Design the body of a hydraulic chuck. It links a BT40 spindle (JIS B 6339, M16 pull stud) to a sleeve that oil at 1,000 bar closes on a 32 mm shank. Heights run from the gauge line.

- Sleeve: 36.98 h6, 64 long, front at 110. It is H13, hardened from 1,030 °C, and passes 600 N m to you at two lands, 104 to 110 and 46 to 58. Oil lies between them.
- Length stop, on the axis behind the sleeve: M16 × 1, 30 long, 10 travel forward; M6 dog screw across it at 39.
- Pressure unit, across the body at 36 and 16 off the axis: M10 × 1.25 screw, 8 mm piston. The piston's tip stops 17 past the centre plane.
- Filling port at 71: 3 mm ball under an M4 × 5 screw.
- Coolant through the centre.

Stay inside the 63 flange circle and under 2.6 kg complete. We build 2,000 a year.

The sleeve decides the steel. H13 hardens from 1,030 °C, and bronze filler is liquid below that, so body and sleeve are brazed and hardened in one vacuum run. I turn the body from bar in two chuckings, mill the ports and slots soft, and grind taper and flange afterwards.

A 60 mm barrel over the 37 mm seat carries 220 MPa of hoop stress at 1,000 bar. At each end of the oil space I cut a relief, 46 across and 2 wide, with a full round root. Its flat wall stands at the land's end, so the braze doesn't finish in a notch.

The oil passage is 2 mm, gun-drilled from the nose on a 43 mm circle. That leaves at least 1.5 mm to the seat, even at the wider hole for its plug, and keeps it 0.5 short of the reliefs' deepest line. It ends in an 8.4 mm sump, which is also the hone's run-out. The sump's flat floor stops the piston.

Two blind holes, underneath and on the far side, offset the pressure unit and the passage.

The model, in CadQuery:

```python
"""Body. z runs from the gauge line to the nose, x is up, and y points to the far side, away from the pressure unit."""

from math import radians, sqrt, tan
import cadquery as cq

GAUGE_D, TAPER_L, TAPER = 44.45, 65.4, 7 / 24
TAIL_D = GAUGE_D - TAPER * TAPER_L
RELIEF_D = 44  # run-out for the wheel behind the flange
FLANGE_D, FLANGE_BACK, FLANGE_FRONT = 63, 2, 27
VEE_Z, VEE_W, VEE_ROOT_D, VEE_ANGLE = 16.6, 10, 53, 60
VEE_ROOT_W = VEE_W - (FLANGE_D - VEE_ROOT_D) * tan(radians(VEE_ANGLE / 2))
SLOT_W, SLOT_FLOOR, SLOT_END = 16.2, 22.6, 23  # two drive slots, in the middle of 16.1 H12
STUD_M, STUD_PITCH, STUD_THREAD_L, STUD_HOLE_L = 16, 2, 32, 43  # BT40 pull stud seat
PILOT_D, PILOT_L = 17, 9
COOLANT_D = 10
EDGE, CHAMFER, ROOT_R = 0.5, 0.8, 0.5
NOSE_Z, NOSE_D, NOSE_CONE_L, BARREL_D = 110, 55, 12, 60
NECK_D, NECK_FROM, NECK_TO = 59, 29.5, 31
RINGS, RING_R, RING_DEPTH = (17, 20, 23, 29), 0.5, 0.4  # grooves, measured from the nose
REAR_HOLE_D, REAR_HOLE_Y, REAR_HOLE_Z, REAR_HOLE_FLOOR = 8, 5, 37, 17.5  # underneath
FRONT_HOLE_D, FRONT_HOLE_X, FRONT_HOLE_Z, FRONT_HOLE_FLOOR = 6, 17, 71, 21.5  # on the far side
BORE_D = 32
SEAT_D = 37
SEAT_L = 64
FLOOR_Z = NOSE_Z - SEAT_L
CHAMBER_FROM = 6
CHAMBER_TO = 52
CHAMBER_RELIEF_D, CHAMBER_RELIEF_W = 46, 2
CHAMBER_RELIEFS = (CHAMBER_FROM + CHAMBER_RELIEF_W / 2, CHAMBER_TO - CHAMBER_RELIEF_W / 2)
UNIT_Y, UNIT_Z, SCREW_TOP = -16, 36, 26.5
SCREW_M = 10
RECESS_D = 10.4
SCREW_PITCH = 1.25
SCREW_L = 12
TURNS = 8
STROKE, PISTON_TOP = TURNS * SCREW_PITCH, SCREW_TOP - SCREW_L
RECESS_X, THREAD_X = 21, PISTON_TOP - STROKE - 0.5  # the screw's point stays clear of the tap's lead
CORE_D, CORE_X, LEAD_ANGLE = 8.8, THREAD_X - 2, 60  # the core hole's end, where a cone leads the seal in
CYLINDER_D, SUMP_D, SUMP_L = 8, 8.4, 2.5  # the hone runs out into the sump
PISTON_L = 15.5
STEM_L = 3.15
BUTTON_L = 2.85
SUMP_X = PISTON_TOP - PISTON_L - STEM_L - BUTTON_L - STROKE
PASSAGE_D, PASSAGE_X = 2, SUMP_X + SUMP_L / 2
PASSAGE_CIRCLE_D = 43  # the passage crosses the reliefs 0.5 short of their deepest line
PASSAGE_Y = -sqrt((PASSAGE_CIRCLE_D / 2)**2 - PASSAGE_X**2)
PIN_D, PIN_L = 3, 5  # shuts the passage, and is ground flush with the nose
PORT_Z = 71
PORT_SINK_D = 6.2
RESIN_D = 4.4
BLEED_M = 4
BLEED_PITCH = 0.7
BLEED_L = 5
BLEED_TOP = 28
BALL_D, PORT_D = 3, 2
BALL_X = BLEED_TOP - BLEED_L - BALL_D / 2
BALL_SEAT_X = BALL_X - sqrt(BALL_D**2 - PORT_D**2) / 2
BLEED_THREAD_X = BALL_X + 0.4
UNDERCUT_D, UNDERCUT_Z = SEAT_D + 0.5, PORT_Z + 1.5  # opens the port to the rear relief, and keeps its burr off the seat
STOP_M = 16
STOP_PITCH = 1
STOP_L = 30
ENTRY_D, ENTRY_L, STOP_THREAD_L, STOP_HOLE_L = 17, 10, STOP_L + 2, STOP_L + 5
KEEPER_M = 6
KEEPER_Z, KEEPER_TOP, KEEPER_RECESS_D = 39, 18.3, 8  # its dog stands in the stop screw's waist
DRILL_ANGLE = 118


def point(d, angle=DRILL_ANGLE):
    """Height of a cone of this diameter: a drill's point, unless the angle is given."""
    return d / 2 / tan(radians(angle / 2))


def hole(place, d, depth, drilled=False):
    """A hole down from this plane, with a flat floor or a drill's point."""
    tool = cq.Workplane(place).circle(d / 2).extrude(-depth)
    if drilled:
        tool = tool.union(countersink(place, d, DRILL_ANGLE, depth))
    return tool


def countersink(place, d, angle=90, depth=0):
    """A cone that is d across at this depth under the plane."""
    cone = cq.Solid.makeCone(d / 2, 0, point(d, angle), place.toWorldCoords((0, 0, -depth)), place.zDir * -1)
    return cq.Workplane(obj=cone)


def section(*corners):
    """Half section of a round piece, from (diameter, z) corners."""
    points = [(d / 2, z) for d, z in corners]
    return cq.Sketch().polygon(points + points[:1])


def corner(d, z):
    return cq.selectors.NearestToPointSelector((d / 2, z, 0))


top = BARREL_D / 2
outline = (
    section((0, -TAPER_L), (TAIL_D, -TAPER_L), (GAUGE_D, 0), (RELIEF_D, EDGE), (RELIEF_D, FLANGE_BACK),
            (FLANGE_D, FLANGE_BACK), (FLANGE_D, VEE_Z - VEE_W / 2), (VEE_ROOT_D, VEE_Z - VEE_ROOT_W / 2),
            (VEE_ROOT_D, VEE_Z + VEE_ROOT_W / 2), (FLANGE_D, VEE_Z + VEE_W / 2), (FLANGE_D, FLANGE_FRONT),
            (NECK_D, NECK_FROM), (NECK_D, NECK_TO), (BARREL_D, NECK_TO + EDGE),
            (BARREL_D, NOSE_Z - NOSE_CONE_L), (NOSE_D, NOSE_Z - CHAMFER), (NOSE_D - 2 * CHAMFER, NOSE_Z), (0, NOSE_Z))
    .vertices(corner(TAIL_D, -TAPER_L)).chamfer(CHAMFER).reset()
    .vertices(corner(FLANGE_D, FLANGE_BACK)).chamfer(EDGE).reset()
    .vertices(corner(RELIEF_D, FLANGE_BACK)).fillet(ROOT_R).reset()
    .push([(top + RING_R - RING_DEPTH, NOSE_Z - ring) for ring in RINGS])
    .circle(RING_R, mode="s")
    .reset()
)
body = cq.Workplane("XZ").placeSketch(outline).revolve()

# Seat of the sleeve, with a relief at each end of the oil chamber
seat = (
    section((0, FLOOR_Z), (SEAT_D, FLOOR_Z), (SEAT_D, NOSE_Z - CHAMBER_TO), (UNDERCUT_D, NOSE_Z - CHAMBER_TO),
            (UNDERCUT_D, UNDERCUT_Z), (SEAT_D, UNDERCUT_Z), (SEAT_D, NOSE_Z), (0, NOSE_Z))
    .vertices(corner(SEAT_D, FLOOR_Z)).fillet(ROOT_R).reset()
)
reliefs = (
    cq.Workplane("XZ")
    .pushPoints([(BORE_D / 2, NOSE_Z - depth) for depth in CHAMBER_RELIEFS])
    .slot2D(CHAMBER_RELIEF_D - BORE_D, CHAMBER_RELIEF_W)
    .revolve()
)
body = body.cut(cq.Workplane("XZ").placeSketch(seat).revolve()).cut(reliefs)

# Thread of the length stop, pull stud seat and coolant bore
stop = cq.Plane.named("XY", (0, 0, FLOOR_Z))
body = (
    body.cut(hole(stop, ENTRY_D, ENTRY_L, drilled=True))
    .cut(hole(stop, STOP_M, STOP_THREAD_L))
    .cut(hole(stop, STOP_M - STOP_PITCH, STOP_HOLE_L, drilled=True))
)
tail = cq.Plane.named("YX", (0, 0, -TAPER_L))
body = (
    body.cut(countersink(tail, PILOT_D + 2 * CHAMFER))
    .cut(hole(tail, PILOT_D, PILOT_L))
    .cut(hole(tail, STUD_M, STUD_THREAD_L))
    .cut(hole(tail, STUD_M - STUD_PITCH, STUD_HOLE_L, drilled=True))
    .cut(hole(tail, COOLANT_D, TAPER_L + FLOOR_Z))
)

# Drive slots, balancing holes and the keeper's thread
slot = (
    cq.Workplane("ZX", origin=(0, SLOT_FLOOR, 0))
    .slot2D(2 * SLOT_END, SLOT_W)
    .extrude(SLOT_W)
    .faces("<Y").edges().fillet(ROOT_R)
)
body = body.cut(slot).cut(slot.mirror("XZ"))
rear = cq.Plane.named("ZY", (-top, REAR_HOLE_Y, REAR_HOLE_Z))
front = cq.Plane.named("ZX", (FRONT_HOLE_X, top, FRONT_HOLE_Z))
keeper = cq.Plane.named("ZX", (0, top, KEEPER_Z))
body = (
    body.cut(hole(rear, REAR_HOLE_D, top - REAR_HOLE_FLOOR))
    .cut(hole(front, FRONT_HOLE_D, top - FRONT_HOLE_FLOOR))
    .cut(hole(keeper, KEEPER_RECESS_D, top - KEEPER_TOP))
    .cut(hole(keeper, KEEPER_M, top))
)

# Pressure unit: recess, thread, lead-in, cylinder and sump
unit = cq.Plane.named("YZ", (top, UNIT_Y, UNIT_Z))
sump = cq.Plane.named("YZ", (SUMP_X + SUMP_L, UNIT_Y, UNIT_Z))
body = (
    body.cut(hole(unit, RECESS_D, top - RECESS_X))
    .cut(hole(unit, SCREW_M, top - THREAD_X))
    .cut(hole(unit, CORE_D, top - CORE_X))
    .cut(countersink(unit, CORE_D, LEAD_ANGLE, top - CORE_X))
    .cut(hole(unit, CYLINDER_D, top - SUMP_X))
    .cut(hole(sump, SUMP_D, SUMP_L))
)

# Oil passage: from the nose through both reliefs to the sump
passage = cq.Plane.named("XY", (PASSAGE_X, PASSAGE_Y, NOSE_Z))
body = body.cut(hole(passage, PIN_D, PIN_L)).cut(hole(passage, PASSAGE_D, NOSE_Z - UNIT_Z))

# Filling port: the ball seats on the edge of the small hole
port = cq.Plane.named("YZ", (top, 0, PORT_Z))
body = (
    body.cut(countersink(port, PORT_SINK_D, DRILL_ANGLE))
    .cut(hole(port, RESIN_D, top - BLEED_TOP))
    .cut(hole(port, BLEED_M, top - BLEED_THREAD_X))
    .cut(hole(port, BLEED_M - BLEED_PITCH, top - BALL_SEAT_X - point(BLEED_M - BLEED_PITCH - PORT_D), drilled=True))
    .cut(hole(port, PORT_D, top - BORE_D / 2))
)

result = body
```
